- Front of a quadcopter: carries two cameras and is its front landing point. Datum: craft centre on the ground; x forward, z up, mm.
- Fixed to a 2.5 thick plate, underside at z 15.5, by M3 screws from below at (49.5, ±13.5) and (67, ±13.5). From x 62 forward the plate is a fork: a prong each side, 10.2 to 17 from the centre line, ends at x 76.5.
- Action camera, 38 x 38 x 36 deep, 74 g: front face centred at x 64, z 61, looking 35° up. In and out from above by hand; its left-side door stays reachable.
- Piloting camera, 19 wide and high, M2 side threads, case from 4.5 behind its pivot to 2.2 ahead, lens 11 across: pivots at x 75.5, z 12; set by hand from 10° to 35° up, and stays there.
- Dipole antenna, 4.4 thick, lies crosswise behind the action camera's top edge.
- Propellers sweep 89 round (110.3, ±104.6), z 40 to 52; leave 4.
- Crash knocks shouldn't reach the cameras.
- Battery pack behind, front at x 12.5, z 42 to 74: a crash can slide it forward. It comes off before the action camera goes in or out.
- Top plate behind, z 38 to 40, front edge at x 32: its front screws at (28.5, ±9) are driven from above, with the action camera out.
- Receiver on the lower plate, x 42.5 to 60.5, y -8 to 3, up to z 22.6; leads run past it.
- 400 yearly.

One soft piece can grip, cushion and land, so the nose is moulded in TPU. Its four screw holes are drilled afterwards.

The action camera's room is 37.8 mm wide and 35.8 mm deep, 0.2 mm tight both ways. The top is open, and a lip 18 mm wide laps the rear edge; a thumb rolls it back. The front has a 33 mm window, and side windows free the door. A saddle behind the lip takes the dipole.

Struts run down to a chin that reaches the ground. Its cheeks stand 18.8 mm apart and squeeze the piloting camera, so friction holds the angle. A sill and two lugs stop it at 5° and 40°. With a chin that ended at z 0 and a slot open underneath, the case would hang only 1.5 mm above the ground at 25°, and stones and hard landings would reach it. So the chin reaches 4 mm lower, to z -4, which puts the case 5.5 mm above the ground, and its lowest 3 mm run across the slot as a floor under the case. The floor keeps stones out and has 2.5 mm to give before it touches the case; the core that forms the slot goes in and out at the rear, and so does the camera, with the nose off the plate. The craft stands about 1° nose up.

The blades would pass the cradle's sides by only about 2 mm, so these are hollowed to 93 mm round each rotor axis. The plate slides into a slot, and lock nuts sit in side slots 5.3 mm wide that grip their 5.5 mm flats.

CAD program (build123d, mm):

```python
"""Nose. Origin at the centre of the action camera's front face: z along its line of sight, x down the face, y to the left."""

from math import cos, radians, sin, tan
from build123d import *

MOTOR_R = 152  # centre to each rotor axis
ARM_ANGLE = 43.5  # from the centre line
BOTTOM_Z = 15.5
PLATE_T = 2.5
BAY = 20
ARM_Z = BOTTOM_Z + PLATE_T
TOP_Z = ARM_Z + BAY
M3_CLEAR = 3.3
M2_CLEAR = 2.4
FORK_TIP_X = 76.5
NOSE_SCREWS = [(49.5, 13.5), (67, 13.5)]
LOCK_NUT_H = 4
BLADE = [(3.5, 5, 1.1, 10.2, 18, 5), (7.5, 5.8, 2.3, 12.2, 24, 4.3), (13, 7, 4.1, 15.4, 29, 3.2), (20, 8.3, 5.9, 18, 32, 2.3), (30, 9, 6.9, 18.5, 30, 1.8),
         (42, 9.1, 7, 17.3, 26, 1.45), (54, 8.6, 6.6, 15.2, 21, 1.2), (66, 7.2, 5.7, 12.4, 18, 1), (76, 5.7, 4.7, 9.5, 15, 0.8),
         (83, 4.4, 3.7, 7, 14, 0.65), (87, 2.7, 2.3, 4.8, 15, 0.55), (89, 0.4, 0.2, 2.6, 16, 0.45)]
TIP_ROOM = 4  # from a blade's tip to the cradle: it outlasts the play of the pieces and the arm's bending
CRADLE_TILT, CRADLE_X, CRADLE_Z = 35, 64, 61
CUBE = 38
CUBE_DEPTH = 36
CUBE_R = 7
CRADLE, CRADLE_FRONT, CRADLE_BACK = 42.4, 4, 1.7
GRIP = 0.2  # the soft nose is this much tighter than what it holds: both cameras and the nuts
ROOM_W, ROOM_BACK = CUBE - GRIP, GRIP - CUBE_DEPTH
VIEW, VIEW_TAB = 33, (18, 11, 4)  # front window; the root, tip and depth of its four tabs
SIDE_WINDOW, SIDE_WINDOW_Z = (34.5, 33), -16.3
REAR_OPENING, TOP_BAR = (24, 43), (5, 4)  # width, and x of its sill; height and depth of the bar over it
LIP_W, LIP_REACH = 18, 2.8  # the lip over the camera's rear edge
SHIELD_DROP, SHIELD_W, SHIELD_T = 32.5, 29, 3
ARCH = [(81.5, 35, 8), (80.4, 27, 15), (77, 21.5, 0.5)]  # rear edge of each strut: x, z, radius
LEDGE_X, LEDGE_TOP, HEEL_X, HEEL_Y = 62.5, 21.5, (44, 54.5), 17.4
CHIN = [(-4, 71, 17.4, 84, 87), (5, 53, 18, 84, 89.5), (13, 45, 18.8, 80.8, 85.5), (BOTTOM_Z, 44, 17.4, 80, 84)]
FLOOR_T = 3  # the chin's floor, across the slot under the piloting camera
PIVOT_X = 75.5
PIVOT_Z = 12
PILOT_W = 19
PILOT_LENS_D = 11
PILOT_RANGE, PILOT_FACE, LUG_Y = (5, 40), 2.2, 6.4  # degrees up, from the lens on its sill to the case's face on two lugs
PIVOT_SEAT_Y = 14
SLOT_Y, SLOT_X, LENS_SILL = (PILOT_W - GRIP) / 2, 83.4, 7.4  # the slot between the cheeks: half width, front end, and the sill under the lens
GATE_FLAT = 65.4  # a small flat under the chin, in the cradle's x
SPARE_HOLE = (69, 7)
NOSE_SCREW_SEAT, NOSE_HOLE_L, WELL_D, TRAP_Z, NUT_FLATS = 12.8, 13, 6.2, ARM_Z + 1.6, 5.5
DIPOLE_AT = (-25.6, -33)
DIPOLE_D = 4.4
DIPOLE_HUB = (5.2, 12, 6)
TIE_Y = 13
TIE_W = 4
SADDLE_T, SADDLE_W = 1.2, 3.6
BUFFER_X, BUFFER_Z, BUFFER_Y = 16.5, (53.5, 61.5), (1.5, LIP_W / 2)  # the flat that stops a sliding pack
ROTORS = {"front right": (-ARM_ANGLE, 57, -1), "front left": (ARM_ANGLE, -55, 1),
          "rear left": (180 - ARM_ANGLE, 46, -1), "rear right": (180 + ARM_ANGLE, -44, 1)}
HEADINGS = [heading for heading, _, _ in ROTORS.values()]
CRADLE_AT = Pos(CRADLE_X, 0, CRADLE_Z) * Rot(0, 90 - CRADLE_TILT, 0)


def on_arm(heading, r, v=0):
    """x and y of the point r along an arm and v to its left."""
    c, s = cos(radians(heading)), sin(radians(heading))
    return r * c - v * s, r * s + v * c


def both_sides(points):
    return [(x, side * y) for x, y in points for side in (-1, 1)]


def rounded(corners):
    """A face through corners (x, y, radius)."""
    with BuildSketch(mode=Mode.PRIVATE) as outline:
        with BuildLine():
            FilletPolyline([c[:2] for c in corners], radius=[c[2] for c in corners], close=True)
        make_face()
    face = outline.face()
    return face if face.normal_at().Z > 0 else -face


LUG = [(PIVOT_X + x, PIVOT_Z + z) for x, z in (on_arm(PILOT_RANGE[1], ahead, -below) for ahead, below in
                                               ((PILOT_FACE + 2, 5), (PILOT_FACE, 4.5), (PILOT_FACE, 10.5), (PILOT_FACE + 1.8, 10.5)))]


def level(plane):
    """A plane of the craft, in the cradle's coordinates."""
    return Plane(CRADLE_AT.inverse() * plane.location)


def side_plane(y):
    """Sketch in x and z; its normal points to the right."""
    return Plane.XZ.offset(-y)


def in_craft(x, z):
    """x and z in the craft of a point of the cradle."""
    spot = (CRADLE_AT * Pos(x, 0, z)).position
    return spot.X, spot.Z


def in_cradle(x, z):
    """x and z in the cradle of a point of the craft."""
    spot = (CRADLE_AT.inverse() * Pos(x, 0, z)).position
    return spot.X, spot.Z


def nose_moulding():
    """The action camera slides in at the top and out again by hand, with the pack off and the lip and its dipole rolled back."""
    half, back = CRADLE / 2, -CUBE_DEPTH - CRADLE_BACK
    bar_under, bar_back = TOP_BAR[0] - half, ROOM_BACK - TOP_BAR[1]
    saddle, (heel_rear, heel_front) = DIPOLE_AT[0] + DIPOLE_D / 2, HEEL_X
    with BuildPart() as nose:
        # Cradle, narrowing toward its face
        with BuildSketch(Plane.XY.offset(back)):
            Rectangle(CRADLE, CRADLE)
        extrude(amount=CRADLE_FRONT - back)
        chamfer(nose.edges().filter_by(Axis.Z).group_by(Axis.X)[-1], 2.4)
        chamfer(nose.edges().filter_by(Axis.Z).group_by(Axis.X)[0], 1)
        with BuildSketch(Plane.YZ):
            for side in (-1, 1):
                Polygon((side * (half + 1), -1.5), (side * (half + 1), CRADLE_FRONT + 1), (side * (VIEW / 2 - 0.5), CRADLE_FRONT + 1), align=None)
        extrude(amount=CRADLE, both=True, mode=Mode.SUBTRACT)
        with BuildSketch(Plane.XZ):
            Polygon((-half - 1, -4), (-half + 2, CRADLE_FRONT + 1), (-half - 1, CRADLE_FRONT + 1), align=None)
        extrude(amount=CRADLE, both=True, mode=Mode.SUBTRACT)

        # Shield under the window
        with BuildSketch(Plane.XY.offset(CRADLE_FRONT)):
            Polygon((half - 1, -VIEW / 2 + 0.5), (SHIELD_DROP, -SHIELD_W / 2), (SHIELD_DROP, SHIELD_W / 2), (half - 1, VIEW / 2 - 0.5), align=None)
        extrude(amount=-SHIELD_T)

        # Chin
        for z, rear, wide, corner, point in CHIN:
            with BuildSketch(level(Plane.XY.offset(z))):
                Polygon((rear, -wide), (corner - 6, -wide), (corner, 1.8 - wide), (point, 0), (corner, wide - 1.8), (corner - 6, wide), (rear, wide), align=None)
        loft(ruled=True)
        split(bisect_by=Plane.YZ.offset(GATE_FLAT), keep=Keep.BOTTOM)

        # Arched struts from the shield down to the chin; heels and ledges lie on the fork, which slides in under them
        tip = FORK_TIP_X + 0.4
        strut = [(*in_craft(SHIELD_DROP, CRADLE_FRONT), 0.5), (*in_craft(half - 1, CRADLE_FRONT - 1), 0.5), (*in_craft(half - 1, -9), 0.2), (*in_craft(half + 1, -9), 0.2),
                 (*in_craft(half + 1, -1), 3), *ARCH, (tip, BOTTOM_Z - 1, 0.2), (CHIN[-1][3] + 0.2, BOTTOM_Z - 1, 0.2)]
        heel = [in_craft(half - 1, back + 0.5), (heel_rear, ARM_Z + 3), (heel_rear, ARM_Z + 0.8), (heel_rear + 1.5, ARM_Z), (heel_front, ARM_Z), (heel_front, 25), in_craft(half - 1, -22)]
        ledge = [(LEDGE_X, LEDGE_TOP), (LEDGE_X, ARM_Z + 0.6), (LEDGE_X + 0.8, ARM_Z), (tip, ARM_Z), (tip, BOTTOM_Z), (tip + 1.6, BOTTOM_Z), (tip + 1.6, LEDGE_TOP)]
        for side in (-1, 1):
            with BuildSketch(level(side_plane(side * SLOT_Y))):
                add(rounded(strut))
            extrude(amount=side * (SLOT_Y - SHIELD_W / 2))
            with BuildSketch(level(side_plane(side * SLOT_Y))):
                Polygon(*heel, align=None)
                Polygon(*ledge, align=None)
            extrude(amount=side * (SLOT_Y - HEEL_Y))

        # Room for the action camera, open at the top
        with BuildSketch():
            add(rounded([(CUBE / 2, -ROOM_W / 2, CUBE_R), (CUBE / 2, ROOM_W / 2, CUBE_R), (-CRADLE, ROOM_W / 2, 1), (-CRADLE, -ROOM_W / 2, 1)]))
        extrude(amount=ROOM_BACK, mode=Mode.SUBTRACT)
        with BuildSketch():
            RectangleRounded(VIEW, VIEW, 1)
            with PolarLocations(VIEW / 2, 4):
                Polygon((0.5, -VIEW_TAB[0] / 2), (0.5, VIEW_TAB[0] / 2), (-VIEW_TAB[2], VIEW_TAB[1] / 2), (-VIEW_TAB[2], -VIEW_TAB[1] / 2), align=None, mode=Mode.SUBTRACT)
        extrude(amount=CRADLE_FRONT + 1, mode=Mode.SUBTRACT)
        with BuildSketch(Plane.XZ):  # side windows; the camera's card and charging door lies in the left one
            with Locations((0, SIDE_WINDOW_Z)):
                RectangleRounded(*SIDE_WINDOW, 2.5)
        extrude(amount=CRADLE, both=True, mode=Mode.SUBTRACT)
        with BuildSketch(Plane.XZ):  # rear opening, through which a driver reaches the top plate's front screws
            sill = [in_cradle(REAR_OPENING[1], z) for z in (LEDGE_TOP, TOP_Z)]
            Polygon((bar_under, ROOM_BACK + 1), (bar_under, back - 1), *sill, align=None)
        extrude(amount=REAR_OPENING[0] / 2, both=True, mode=Mode.SUBTRACT)

        # On the rear top bar: the lip that presses the camera down, the dipole's saddle, and the two flats of the pack's buffer
        with Locations((-half, 0, ROOM_BACK)):
            Box(TOP_BAR[0], CUBE, TOP_BAR[1], align=(Align.MIN, Align.CENTER, Align.MAX))
        with BuildSketch(Plane.XZ):
            lip = GRIP - CUBE / 2
            Polygon((lip, bar_back), (lip, ROOM_BACK + LIP_REACH), (saddle + SADDLE_T, DIPOLE_AT[1] + SADDLE_W / 2), (saddle, DIPOLE_AT[1] + SADDLE_W / 2), (saddle, bar_back), align=None)
        extrude(amount=LIP_W / 2, both=True)
        with Locations((saddle + SADDLE_T / 2, 0, DIPOLE_AT[1])):
            Box(SADDLE_T, 2 * TIE_Y + TIE_W + 2, SADDLE_W)
        for side in (-1, 1):
            with BuildSketch(Plane.XZ.offset(side * BUFFER_Y[0])):
                hub_back = DIPOLE_AT[1] - DIPOLE_HUB[2] / 2
                Polygon(*[in_cradle(BUFFER_X, z) for z in BUFFER_Z], (saddle - DIPOLE_D, hub_back), (bar_under, hub_back), (bar_under, bar_back), align=None)
            extrude(amount=side * (BUFFER_Y[1] - BUFFER_Y[0]), dir=(0, -1, 0))

        # Hollows where the front blades' tips pass
        with BuildSketch(level(Plane.XY.offset(TOP_Z))):
            with Locations(*[on_arm(heading, MOTOR_R) for heading in HEADINGS[:2]]):
                Circle(BLADE[-1][0] + TIP_ROOM)
        extrude(amount=BAY, mode=Mode.SUBTRACT)

        # Slot between the cheeks for the piloting camera, over the chin's floor and open at the rear; behind the camera, it rises clear of the receiver and the leads
        with BuildSketch(level(Plane.XZ)):
            rise, floor = heel_front - 3, CHIN[0][0] + FLOOR_T
            Polygon((REAR_OPENING[1] - 1, floor), (SLOT_X, floor), (SLOT_X, LENS_SILL), (91, 10), (91, 20), (rise, 20), (rise, 32), (REAR_OPENING[1] - 1, 32), align=None)
        extrude(amount=SLOT_Y, both=True, mode=Mode.SUBTRACT)
        with BuildSketch(level(Plane.YZ.offset(SLOT_X))):
            with Locations((0, PIVOT_Z + 2)):
                Circle(PILOT_LENS_D / 2 + 1.3)
        extrude(amount=12, mode=Mode.SUBTRACT)
        for side in (-1, 1):
            with BuildSketch(level(side_plane(side * LUG_Y))):
                Polygon(*LUG, align=None)
            extrude(amount=side * (LUG_Y - SLOT_Y))
        with BuildSketch(level(Plane.XZ)):
            with Locations((PIVOT_X, PIVOT_Z)):
                Circle(M2_CLEAR / 2)
        extrude(amount=CRADLE, both=True, mode=Mode.SUBTRACT)
        for side in (-1, 1):
            with BuildSketch(level(side_plane(side * (PIVOT_SEAT_Y + 3)))):
                with Locations((PIVOT_X, PIVOT_Z)):
                    Circle(2.75)
                with Locations(SPARE_HOLE):
                    Circle(2.15)
            extrude(amount=3, both=True, mode=Mode.SUBTRACT)

        # Screws from below, in wells that ramp out to the rear and core the cheeks; each nut is pushed from the side into a slot that grips its flats
        add(screw_wells(NOSE_SCREW_SEAT - CHIN[0][0] + 1), mode=Mode.SUBTRACT)
        with BuildSketch(level(Plane.XY.offset(TRAP_Z))):
            with Locations(*[(x, 0) for x, _ in NOSE_SCREWS]):
                Rectangle(NUT_FLATS - GRIP, CRADLE)
                Rectangle(NUT_FLATS, 2 * NOSE_SCREWS[0][1] - NUT_FLATS / cos(radians(30)), mode=Mode.SUBTRACT)
        extrude(amount=LOCK_NUT_H + GRIP, mode=Mode.SUBTRACT)
    return nose.part


def screw_wells(depth):
    """Down to this depth under their seats."""
    low, ramp = NOSE_SCREW_SEAT - depth, depth / tan(radians(CRADLE_TILT))
    with BuildPart(mode=Mode.PRIVATE) as wells:
        with BuildSketch(level(Plane.XZ)):
            for x, _ in NOSE_SCREWS:
                rear, front = x - WELL_D / 2, x + WELL_D / 2
                Polygon((rear - ramp, low), (front, low), (front, NOSE_SCREW_SEAT), (rear, NOSE_SCREW_SEAT), align=None)
        extrude(amount=NOSE_SCREWS[0][1] + WELL_D / 2, both=True)
    return wells.part


with BuildPart() as nose:
    add(nose_moulding())
    with BuildSketch(level(Plane.XY.offset(NOSE_SCREW_SEAT))):
        with Locations(*both_sides(NOSE_SCREWS)):
            Circle(M3_CLEAR / 2)
    extrude(amount=NOSE_HOLE_L, mode=Mode.SUBTRACT)

result = nose.part
```
